Two battery packs ride behind a drone's body, and this part carries them. A farmer drops them in from above, many times a day, and pulls them out by hand.

Heights are from the body's lower rim, x from its middle. The tail wall leans forward 1° and has M5 threads at x ±25 and ±88, heights 18 and 72 mm. Pack centres lie at x ±72, 104 mm behind the wall's lower edge. A pack is 138 x 189 mm, with a collar of 141 x 208 mm whose underside must sit at height 88, where its plug meets the socket. In the middle of its rear face is a leaf spring of 0.5 mm steel, 60 mm wide, standing out 3.5 mm, with its upper end 84.2 mm below the collar; it should lock the pack in.

Each pack weighs 6.7 kg and sees up to 1.75 g. Spray and hosing. 10,000 a year.

Both packs together pull with 13.4 × 9.81 × 1.75 = 230 N, 104 mm behind the wall: 24 N m. Over screw rows 54 mm apart that is about 440 N, shared by four upper screws, so a moulding in PA6-GF30 will do and needs no paint against spray.

The shape is two open sleeves side by side, 83.2 mm deep, with a wall between them that thins from 4 mm at its foot to 2.3 mm at the rim. The outer walls are 3 mm, and 4 mm against the tail. The collars rest on the front and rear rims. Those overlaps are only 2.5 and 1.5 mm, so four ribs guide each pack's front and rear faces with 0.4 mm of play and keep it from sliding off.

A ledge, 94 mm wide, runs along the bottom of each rear wall. It presses the leaf flat on the way in; then the leaf springs out 2.2 mm beneath it. The sleeves are open below, so water runs out and a thumb can reach the spring.

The leaf needs room in three places. Rear ribs at x ±50, opposite the front ones, would stand in its way and leave it 0.4 mm, less than its own 0.5, so it could catch on them as the pack is pulled out; the rear ribs stand at x ±32, clear of the leaf. A pack that sits back against its ribs narrows the ledge's gap by 0.4 mm. A gap of 0.8 mm would shrink to 0.4, and the leaf could catch there too; the gap is 1.3 mm, which leaves the leaf at least 0.9 mm to pass and still 1.8 mm of hold when the pack sits forward. And a moulding of this depth can come out 0.3 mm long and swell by another 0.2 in the wet. In sleeves 84 mm deep the leaf would end only 0.2 mm below the ledge, and that growth would keep it from springing out; at 83.2 mm it ends 1 mm below, and still 0.5 mm at worst.

The model, in FreeCAD:

```python
"""Battery holder. Two guide sleeves side by side, bolted to the tail; the packs' collars rest on its rim.
z = 0 is the lower rim of the frame, the drone's body; y runs rearward, and the tail wall's lower edge is at y = 245."""

import math
import FreeCAD as App
import Part
from FreeCAD import Vector

SIDES = (-1, 1)
DRAFT = 1
RIB_ROOT = 0.8
CLEAR = {3: 3.4, 4: 4.5, 5: 5.5, 6: 6.6, 8: 9}


def sin(a): return math.sin(math.radians(a))


def cos(a): return math.cos(math.radians(a))


def tan(a): return math.tan(math.radians(a))


def both(points): return [(s * x, *rest) for x, *rest in points for s in SIDES]


FRAME_H = 88
TAIL_Y = 245
PACK_X = 72
PACK_Y = 349
PACK_W = 139
PACK_L = 189
HOLDER_H, HOLDER_WALL, HOLDER_SCREWS = 83.2, 3, both([(25, -26), (25, 28), (88, -26), (88, 28)])  # the packs' leaf springs end 84.2 below the rim
HOLDER_Y = TAIL_Y - FRAME_H * tan(DRAFT)
HOLDER_PAD, LEDGE_W = 4, 94

length, foot = 2 * (PACK_Y - HOLDER_Y), FRAME_H - HOLDER_H


def block(bottom, top, height, x, y):
    """A block on the holder's foot, with a centred bottom and top of (width, length)."""
    a, b = bottom[0] / 2, bottom[1] / 2
    c, d = top[0] / 2, top[1] / 2
    solid = Part.makeWedge(-a, 0, -b, -d, -c, a, height, b, d, c)
    solid.Placement = App.Placement(Vector(x, y, foot), App.Rotation(Vector(1, 0, 0), 90))
    return solid


def rib(w, l, height, x, y, draft=0.6):
    """A rib that narrows upward."""
    inset = 2 * height * tan(draft)
    return block((w, l), (w - inset, l - inset), height, x, y)


def sleeve(w, l, r, y):
    """A block with round corners, sized at the frame's upper rim and narrowing downward."""
    inset = HOLDER_H * tan(DRAFT)
    parts = [
        block((w - 2 * r, l - 2 * inset), (w - 2 * r, l), HOLDER_H, 0, y),
        block((w - 2 * inset, l - 2 * r), (w, l - 2 * r), HOLDER_H, 0, y),
    ]
    for k, (a, b) in enumerate([(1, 1), (-1, 1), (-1, -1), (1, -1)]):
        corner = Part.makeCone(r - inset, r, HOLDER_H, Vector(0, 0, 0), Vector(0, 0, 1), 90)
        corner.Placement = App.Placement(Vector(a * (w / 2 - r), y + b * (l / 2 - r), foot), App.Rotation(Vector(0, 0, 1), 90 * k))
        parts.append(corner)
    return parts[0].multiFuse(parts[1:]).removeSplitter()


machined = True

width = 2 * PACK_X + PACK_W + 11
holder = sleeve(width, length, 12, PACK_Y)
holder = holder.cut(sleeve(width - 2 * HOLDER_WALL, length - HOLDER_PAD - HOLDER_WALL, 9, PACK_Y + (HOLDER_PAD - HOLDER_WALL) / 2))

# middle wall, with round roots
holder = holder.fuse(rib(4, length - 4, HOLDER_H, 0, PACK_Y)).removeSplitter()
roots = [e for e in holder.Edges if abs(e.CenterOfMass.x) < 3 and e.BoundBox.ZLength > 80]
holder = holder.makeFillet(HOLDER_WALL / 2, roots)

guides = [rib(3, 8.8, 50, x, PACK_Y + s * (PACK_L / 2 + 4.8)) for s, inner in ((-1, 50), (1, 32)) for x in (-115, -inner, inner, 115)]  # the rear ribs stand clear of the leaf springs
holder = holder.multiFuse(guides).removeSplitter()
roots = []
for e in holder.Edges:
    c = e.CenterOfMass
    if 10 < abs(c.x) < 130 and abs(c.y - PACK_Y) > 100 and foot + 1 < c.z < foot + 51:
        roots.append(e)
holder = holder.makeFillet(RIB_ROOT, roots)

lip = PACK_Y + PACK_L / 2 + 1.3


def wall(z): return PACK_Y + length / 2 - HOLDER_WALL - (HOLDER_H - z) * tan(DRAFT)


# ledge profile, with a round root at the wall
root, r = Vector(0, wall(3), foot + 3), HOLDER_WALL / 2
up, out = Vector(0, sin(DRAFT), cos(DRAFT)), Vector(0, -1, 0)
half = up.getAngle(out) / 2
middle = (up + out).normalize()
start = root + up * (r / math.tan(half))
end = root + out * (r / math.tan(half))
arc = Part.Arc(start, root + middle * (r / math.sin(half) - r), end).toShape()
line = Part.makePolygon([
    end,
    Vector(0, lip + 3 * tan(DRAFT), foot + 3),
    Vector(0, lip, foot),
    Vector(0, wall(0) + 1, foot),
    Vector(0, wall(5) + 1, foot + 5),
    Vector(0, wall(5), foot + 5),
    start,
])
ledge = Part.Face(Part.Wire([arc] + line.Edges)).extrude(Vector(LEDGE_W, 0, 0))
for s in SIDES:  # each pack's catch springs 2.2 mm under its ledge
    holder = holder.fuse(ledge.translated(Vector(s * PACK_X - LEDGE_W / 2, 0, 0))).removeSplitter()

if machined:
    # screw holes, square to the drafted tail wall
    inward, upward = Vector(0, cos(DRAFT), sin(DRAFT)), Vector(0, -sin(DRAFT), cos(DRAFT))
    middle = Vector(0, TAIL_Y - FRAME_H / 2 * tan(DRAFT), FRAME_H / 2)
    holes = [Part.makeCylinder(CLEAR[5] / 2, 7.5, middle + Vector(x, 0, 0) + upward * y - inward * 0.5, inward) for x, y in HOLDER_SCREWS]
    holder = holder.cut(holes)

result = holder
Part.show(result)
```
